Heights are from the elbow's rim.

- Covers the elbow motor and cables of a robot arm. It is in full view.
- Elbow: round rim, Ø236, with four M4 threads on a 220 mm circle, at 45°. A foam gasket, 1.5 mm thick when free, is to be squeezed to 1.0.
- Motor: 80 mm square, centred 42.5 mm off the rim's centre, up to 48 mm high; above that a Ø58 encoder up to 77 mm. Cables turn over at up to 65 mm.
- Water jets, foam dust, a warm motor, and knocks from models and people.
- It should need no painting.
- 1,000 a year.

A thousand a year for some years will carry one simple mould, and moulding gives colour, screw seats and rounded shape in one shot. PC-ABS takes knocks and a motor's warmth better than plain ABS.

The cup stands 92 mm over the rim and leaves at least 10 mm above the encoder. Walls are 3 mm throughout. The sides have 3° of draft and the top edge a 30 mm radius, so there's no corner to catch on a model.

Each screw sits at the bottom of a flute that opens outward. A short M4 then does, and the mould needs no slides. Under each 3 mm flute floor a 1 mm collar stands on the metal: it sets the foam's squeeze, and the screw can't bend the rim. Two shallow panels, 20 × 140 mm, are sunk in the top.

CAD program (CadQuery, mm):

```python
"""Motor cup. z = 0 is the underside of its wall, 1 mm over the elbow's rim; the collars reach down to the metal."""

import math
import cadquery as cq


def polar(r, angle):
    return r * math.cos(math.radians(angle)), r * math.sin(math.radians(angle))


def circle_of(count, pcd, first=0):
    return [polar(pcd / 2, first + k * 360 / count) for k in range(count)]


CLEAR = {3: 3.4, 4: 4.5, 5: 5.5, 6: 6.6, 8: 9, 10: 11, 12: 13.5, 16: 18}
GASKET = 1
RIM_R = 118
CUP_H, CUP_EDGE, CUP_WALL = 92, 30, 3
CUP_SCREWS = circle_of(4, 2 * RIM_R - 16, 45)


def pad(x, y, width, height, radius, z0, z1, draft=0.0):
    """A rounded rectangle from z0 to z1, which narrows toward z1 by the draft."""
    outline = cq.Sketch().rect(width, height).vertices().fillet(radius)
    return cq.Workplane("XY", origin=(x, y, z0)).placeSketch(outline).extrude(z1 - z0, taper=draft)


def hull_of(a, ra, b, rb, z=0):
    """The outline round two circles."""
    apart, way = math.dist(a, b), math.degrees(math.atan2(b[1] - a[1], b[0] - a[0]))
    spread = math.degrees(math.acos((ra - rb) / apart))

    def on(centre, r, angle):
        dx, dy = polar(r, way + angle)
        return centre[0] + dx, centre[1] + dy

    return (
        cq.Workplane("XY", origin=(0, 0, z))
        .moveTo(*on(a, ra, spread))
        .threePointArc(on(a, ra, 180), on(a, ra, -spread))
        .lineTo(*on(b, rb, -spread))
        .threePointArc(on(b, rb, 0), on(b, rb, spread))
        .close()
    )


FLUTE_R, FLUTE_FLOOR, COLLAR_R = 4.5, 3, 3.7
HEIGHT, DRAFT = CUP_H - GASKET, 3
OUTWARD = [45, 135, 225, 315]  # the way in which each screw's flute opens


def cover_form(inset):
    """A cover's outside, or with its wall as the inset the room in it."""
    form = (
        cq.Workplane("XY")
        .circle(RIM_R - inset)
        .extrude(HEIGHT - inset, taper=DRAFT)
        .faces(">Z")
        .edges()
        .fillet(CUP_EDGE - inset)
    )
    floor = -1 if inset else FLUTE_FLOOR
    for (x, y), way in zip(CUP_SCREWS, OUTWARD):
        dx, dy = polar(24, way)
        flute = hull_of((x, y), FLUTE_R + inset, (x + dx, y + dy), FLUTE_R + inset + 6, floor)
        form = form.cut(flute.extrude(HEIGHT + 2, taper=-1.5))
    for x in (-26, 26):  # two sunk panels
        form = form.cut(
            pad(x, 0, 20 + 2 * inset, 140 + 2 * inset, 4 + inset, HEIGHT - 1.4 - inset, HEIGHT + 1, -10)
        )
    return form


def cover_outside():
    collar = (
        cq.Workplane("XZ")
        .polyline([(0, -GASKET), (COLLAR_R - 0.05, -GASKET), (COLLAR_R, 0), (0, 0)])
        .close()
        .revolve(360, (0, 0), (0, 1))
    )
    hole_r = CLEAR[4] / 2
    bore = (
        cq.Workplane("XZ")
        .polyline([
            (0, -GASKET),
            (hole_r + 0.05, -GASKET),
            (hole_r, 0),
            (hole_r + 0.1, FLUTE_FLOOR),
            (0, FLUTE_FLOOR),
        ])
        .close()
        .revolve(360, (0, 0), (0, 1))
    )
    outside = cover_form(0)
    for x, y in CUP_SCREWS:  # a collar under each screw bears on the metal and sets the foam's squeeze
        outside = outside.union(collar.translate((x, y, 0))).cut(bore.translate((x, y, 0)))
    return outside


result = cover_outside().cut(cover_form(CUP_WALL))
```
